Two of these give a pool cleaner about 0.4 N of lift each, close to its heavy rear, and 80,000 are needed a year. Each hangs on a round boss under the deck, 7 mm across at its lower end and 7.6 mm at 27 mm above; with that lower end as zero, a screwed-on ear closes it from below and reaches 5 mm outboard of the boss's axis, the deck's underside is 30 mm up, and there is nothing for 24 mm down beyond the ear. The deck's rear wall passes 11.6 mm behind the axis and swings forward by about 4.5° outboard, a cable clamp begins 14 mm ahead of it between 18 and 34 mm outboard, and a hand recess ends 7.5 mm inboard; the space is flooded with chlorinated water.

Lift comes from volume, and the free room is a narrow slot along the rear wall. The float is therefore a block 60 × 21 × 48 mm, set at the wall's 4.5°, that starts 6.8 mm inboard of the boss. Closed-cell foam, expanded in a shut mould, takes up no water even if its skin is scratched, which a hollow moulding could not promise.

The inboard end is stepped: it is 27 mm high over the ear, and the full 48 mm only from 10 mm outboard, where it clears the ear's end. That uses the room below. About 47.7 cm³ remain, and at 50 kg/m³ they lift 0.0477 × 0.95 × 9.81 = 0.44 N.

The eye is 7.2 mm at the top and tapers downward, about 0.4 mm tighter than the boss all along, so the foam grips while the deck is turned over. The ear then shuts it in, and it needs no screw of its own.

CAD program (FreeCAD, mm):

```python
"""Stern float. Two of these take a little weight off the pool cleaner's heavy rear. Each is pushed onto a boss under the deck, and a screwed-on ear shuts it in. The origin is on the boss's axis, with +x outboard; z = 0 is the float's top, 27.2 above the boss's lower end."""

import math
import FreeCAD as App
import Part
from FreeCAD import Vector


def sin(angle):
    return math.sin(math.radians(angle))


def cos(angle):
    return math.cos(math.radians(angle))


def tan(angle):
    return math.tan(math.radians(angle))


DRAFT = 1
SIDES = (1, -1)
RIM_Z, TILT = 140, 6.3
FLANGE_TOP = -2.8
CUP_SCREWS = [(s * 72, -132) for s in SIDES]
STERN_FLOAT = (60, 21, 48)
STERN_FLOAT_TOP = 178
STERN_FLOAT_EYE, STERN_FLOAT_END, STERN_FLOAT_STEP = 7.2, 6.8, 10  # its eye, and from there to its inner end and to the step that clears the ear


def rim_z(y, h=0):
    return RIM_Z + h - y * tan(TILT)


def plan(shape, z, inset=0):
    """An outline as a wire."""
    half, rear, front, r = shape[0] - inset, shape[1] + inset, shape[2] - inset, shape[3] - inset
    corners = [(half - r, front - r, 0), (r - half, front - r, 90), (r - half, rear + r, 180), (half - r, rear + r, 270)]
    arcs = []
    for x, y, start in corners:
        points = [Vector(x + r * cos(a), y + r * sin(a), z) for a in (start, start + 45, start + 90)]
        arcs.append(points)
    edges = []
    for i, points in enumerate(arcs):
        edges.append(Part.Arc(*points).toShape())
        edges.append(Part.LineSegment(points[2], arcs[(i + 1) % 4][0]).toShape())
    return Part.Wire(edges)


def ruled(*wires):
    return Part.makeLoft(list(wires), True, True)


def prism(shape, z0, z1, inset=0, draft=DRAFT):
    """An outline raised from z0 to z1; it narrows toward z1 by the draft."""
    return ruled(plan(shape, z0, inset), plan(shape, z1, inset + abs(z1 - z0) * tan(draft)))


def block(x, y, z, draft=0):
    """A block over three ranges; it narrows from z[0] to z[1] by the draft."""
    (x0, x1), (y0, y1), e = sorted(x), sorted(y), abs(z[1] - z[0]) * tan(draft)
    wires = []
    for k, h in ((0, z[0]), (e, z[1])):
        points = [Vector(x0 + k, y0 + k, h), Vector(x1 - k, y0 + k, h), Vector(x1 - k, y1 - k, h), Vector(x0 + k, y1 - k, h)]
        wires.append(Part.makePolygon(points + points[:1]))
    return ruled(*wires)


def about(middle, size):
    return middle - size / 2, middle + size / 2


def peg(at, d, z0, z1, draft):
    """A round peg or hole of diameter d at z0; it narrows toward z1 by the draft."""
    h = abs(z1 - z0)
    return Part.makeCone(d / 2, d / 2 - h * tan(draft), h, Vector(*at, z0), Vector(0, 0, math.copysign(1, z1 - z0)))


def cup_seat(y):
    return rim_z(y, FLANGE_TOP - 1)


length, width, height = STERN_FLOAT
block_ = prism((length / 2, -width / 2, width / 2, 8), 0, -height)
block_.translate(Vector(length / 2 - STERN_FLOAT_END, 0, 0))
block_ = block_.cut(block((-length, STERN_FLOAT_STEP), about(0, 2 * width), (cup_seat(CUP_SCREWS[0][1]) - STERN_FLOAT_TOP, -height), -DRAFT))
block_ = block_.cut(peg((0, 0), STERN_FLOAT_EYE, 0, -height, 0.6))

result = block_
Part.show(result)
```
